- Job: joins a robot hand to its round base, so that the hand can be taken off.
- Datum: the base's top face, on its axis; y points to the hand's back.
- Below: a spigot 43.95 mm in diameter and 7 mm high, bored 34 mm, with four radial M2 threads at 90°, 4 mm up.
- Above: the hand's frame. Its foot is 22 mm deep (y −12.5 to 9.5) and has M3 threads at x −11 and 7.5, y −8 and 5. Its underside lies 11 mm above the datum, and it must not turn.
- Two cover shells stand round the joint from 10.3 mm up, 46 mm inside and 49.6 mm outside.
- A supply plug about 12 mm wide passes through near x −4.5, y 13.
- Load: 14 N towards the back at each of four fingertips, about 180 mm above the frame's underside. Indoors, in view.
- 200 a year.

The part is round apart from one slot and some holes, so I turn it from 6061 bar and mill the rest.

A 44 mm recess slips over the spigot with 0.05 mm of play. It is 7.2 mm deep, so the rim seats on the base and not the recess floor. Four countersunk M2 screws hold it through the 3 mm wall. The outside is 50 mm, level with the shells, and a 45.2 mm boss stands up inside them with 0.4 mm of room.

A groove 22.1 mm wide and 1 mm deep across the boss clocks the frame's foot, so the screws needn't. Four M3 come up from the recess, where their heads fit inside the spigot's bore. The four tip loads make 56 × 0.18 = 10 N m. Over the 13 mm between the screw rows that is 780 N a row, or 390 N a screw, which the 3.8 mm floor under the groove carries. A 15 mm hole passes the plug.

The model, in CadQuery:

```python
"""Collar."""

import math
import cadquery as cq

SPIGOT_D = 44
COLLAR_D, COLLAR_H, COLLAR_SCREW_Z, COLLAR_SINK_D = 50, 10, 4, 4.1
COLLAR_BOSS_D, COLLAR_BOSS_H, COLLAR_GROOVE, COLLAR_RECESS = 45.2, 2, 1, 7.2
LEAD_HOLE, LEAD_HOLE_D = (-4.5, 13), 15  # passes the supply plug
QUARTERS = (0, 90, 180, 270)
LEAD_IN = 0.4
FRAME_FRONT = -12.5
SPINE_BACK = 9.5
FOOT_SCREWS = [(x, y) for x in (-11, 7.5) for y in (-8, 5)]
CLEAR = {1.6: 1.8, 2: 2.2, 2.5: 2.7, 3: 3.4, 6: 6.6}


def turned(point, degrees):
    c, s = math.cos(math.radians(degrees)), math.sin(math.radians(degrees))
    return point[0] * c - point[1] * s, point[0] * s + point[1] * c


def collar_groove():
    """Clocks the frame."""
    return (
        cq.Workplane("XY", origin=(0, FRAME_FRONT - 0.05, 0))
        .box(2 * COLLAR_D, SPINE_BACK - FRAME_FRONT + 0.1, COLLAR_GROOVE, centered=(True, False, False))
    )


r, boss, top = COLLAR_D / 2, COLLAR_BOSS_D / 2, COLLAR_H + COLLAR_BOSS_H
collar = (
    cq.Workplane("XZ")
    .polyline([
        (0, COLLAR_RECESS), (SPIGOT_D / 2, COLLAR_RECESS), (SPIGOT_D / 2, LEAD_IN), (SPIGOT_D / 2 + LEAD_IN, 0),
        (r - LEAD_IN, 0), (r, LEAD_IN), (r, COLLAR_H - LEAD_IN), (r - LEAD_IN, COLLAR_H),
        (boss, COLLAR_H), (boss, top - LEAD_IN), (boss - LEAD_IN, top), (0, top),
    ])
    .close()
    .revolve(360, (0, 0), (0, 1))
    .cut(collar_groove().translate((0, 0, top - COLLAR_GROOVE)))
)
collar = (
    collar.copyWorkplane(cq.Workplane("XY", origin=(0, 0, top)))
    .pushPoints(FOOT_SCREWS)
    .hole(CLEAR[3], 6)
    .pushPoints([LEAD_HOLE])
    .hole(LEAD_HOLE_D, 6)
)
for angle in QUARTERS:
    side = cq.Plane(
        origin=(*turned((r, 0), angle), COLLAR_SCREW_Z),
        xDir=(0, 0, 1),
        normal=(*turned((1, 0), angle), 0),
    )
    collar = (
        collar.copyWorkplane(cq.Workplane(side))
        .pushPoints([(0, 0)])
        .cskHole(CLEAR[2], COLLAR_SINK_D, 90, depth=4)
    )

result = collar
```
